Two toothed belts inside a robot's forearm are tensioned through a hatch. It needs a lid.

- Hatch: 34 × 240 mm with 11 mm corners, in a milled aluminium face; its centre is the datum.
- Tapped holes: eight M4, at ±22 mm across and at ±40 and ±120 mm along.
- A paper gasket, 0.5 mm thick, lies under the lid.
- To one side a motor's body begins 34 mm from the centre line and rises past the lid; its plugs hang over the hatch, more than 70 mm above the face.
- The room behind is dry and has no pressure. Outside there are chips, dust and the odd splash; IP65 is asked for.
- A service engineer takes it off with one hand tool.
- Yearly need: 120.

No pressure and no load act on the lid, so only the seal counts. Between screws 80 mm apart it must press the gasket evenly, and on paper 2 mm of steel sheet would fail to. A pressure of 1 N/mm² on the 10 mm land is 10 N/mm, under which half the lid's width, 27 × 2 mm, would bow by 10 × 80⁴ / (384 × 210,000 × 18) = 0.28 mm, while the paper gives only a few hundredths. The joint would gape midway between the screws, and the lid would miss IP65.

So the lid is a plate 6 mm thick, which is 27 times as stiff and needs no ribs or folds. It bows by 10 × 80⁴ / (384 × 210,000 × 486) = 0.01 mm, and by about twice that next to the ends, where it is held less firmly. The paper follows this, and the joint stays shut all round, as IP65 asks. Soft foam would suit thin sheet, but the screws would crush it without a spacer at each.

The plate measures 54 × 264 mm. It overlaps the hatch by 10 mm at the sides and 12 mm at the ends, which gives the gasket a continuous land round the screws. Its edge stays 7 mm from the motor's body, so the lid comes off under the plugs with the motor in place.

Eight 5 mm holes give the M4 screws half a millimetre of play on each side. Screws 12 mm long reach 5.5 mm into the aluminium, which is enough: the gasket's 6,000 mm² ask only 0.75 kN of each. The corners have an 8 mm radius. Laser-cut S235 needs no tool at 120 a year, and paint keeps it from rusting; DC01 sheet ends at 3 mm. The lid weighs 0.66 kg, so one hand holds it while the other turns the screws.

The part in build123d (millimetres):

```python
"""Belt cover. With it off, both belts can be plucked, and spanners reach the rollers' hexagons and bolts; no motor comes off."""

from collections import namedtuple
from build123d import *

BELT_COVER = (54, 264, 6)  # so thick, it presses the paper gasket evenly between its screws
Z = Vector(0, 0, 1)
SUBTRACT = Mode.SUBTRACT


def grid(xs, ys, zs):
    listed = [v if isinstance(v, (list, tuple)) else [v] for v in (xs, ys, zs)]
    return [Vector(x, y, z) for x in listed[0] for y in listed[1] for z in listed[2]]


def both(v, middle=0):
    return [middle - v, middle + v]


def outline(corners):
    """A sketch through corners (x, y) or (x, y, radius)."""
    with BuildSketch() as sketch:
        Polygon(*[c[:2] for c in corners], align=None)
        for x, y, r in (c for c in corners if len(c) > 2):
            fillet(sketch.vertices().sort_by_distance((x, y, 0))[0], r)
    return sketch.sketch


def prism(sketch, plane, height, taper=0):
    with BuildPart() as part:
        with BuildSketch(plane):
            add(sketch)
        extrude(amount=height, taper=taper)
    return part.part


def revolved(corners, plane=Plane.XY):
    """The profile (r, z) or (r, z, radius), turned about the plane's normal."""
    with BuildPart() as part:
        with BuildSketch(Plane(plane.origin, plane.x_dir, -plane.y_dir)):
            add(outline(corners))
        revolve(axis=Axis(plane.origin, plane.z_dir))
    return part.part


def block(xs, ys, zs, r=0):
    """A box between these limits, with upright edges of radius r."""
    corners = [(xs[0], ys[0]), (xs[1], ys[0]), (xs[1], ys[1]), (xs[0], ys[1])]
    return prism(outline([(*c, r) if r else c for c in corners]), Plane.XY.offset(zs[0]), zs[1] - zs[0])


Holes = namedtuple("Holes", "kind points out d depth through counterbore pitch", defaults=[None, None])


def drilled(points, out, d, depth, through=True):
    return Holes("drill", points, out, d, depth, through)


def pilot_drill(holes):
    """Diameter and depth of the drill that opens these holes."""
    if holes.kind == "tap":
        return round(holes.d - holes.pitch + 0.01, 1), holes.depth + 2 * holes.pitch * (not holes.through)
    if holes.kind == "ream":
        return holes.d - 0.2, holes.depth + 0.6 * (not holes.through)
    return holes.d, holes.depth


def hole_solids(patterns):
    solids = []
    for holes in patterns.values():
        d, depth = pilot_drill(holes)
        wide, sunk = holes.counterbore or (holes.d, 0)
        profile = [(0, 2), (wide / 2, 2), *([(wide / 2, -sunk), (holes.d / 2, -sunk)] if sunk else [])]
        if holes.through:
            profile += [(holes.d / 2, -depth - 1), (0, -depth - 1)]
        elif holes.kind == "tap":
            profile += [(holes.d / 2, -holes.depth), (d / 2, -holes.depth), (d / 2, -depth), (0, -depth - 0.3 * d)]
        else:
            profile += [(holes.d / 2, -depth + 0.3 * (holes.d - d)), (0, -depth - 0.3 * d)]
        tool = revolved(profile)
        for k, p in enumerate(holes.points):
            solids.append(Plane(p, z_dir=holes.out[k] if isinstance(holes.out, list) else holes.out).location * tool)
    return solids


BELT_COVER_HOLES = {"screws": drilled(grid(both(22), (-120, -40, 40, 120), BELT_COVER[2]), Z, 5, BELT_COVER[2])}
size = BELT_COVER
patterns = BELT_COVER_HOLES
r = 8
edge = 0

with BuildPart() as part:
    add(block(both(size[0] / 2), both(size[1] / 2), (0, size[2]), r))
    if edge:
        chamfer(part.edges().filter_by(Plane.XY) if r else part.edges(), edge)
    if patterns:
        add(hole_solids(patterns), mode=SUBTRACT)

result = part.part
```
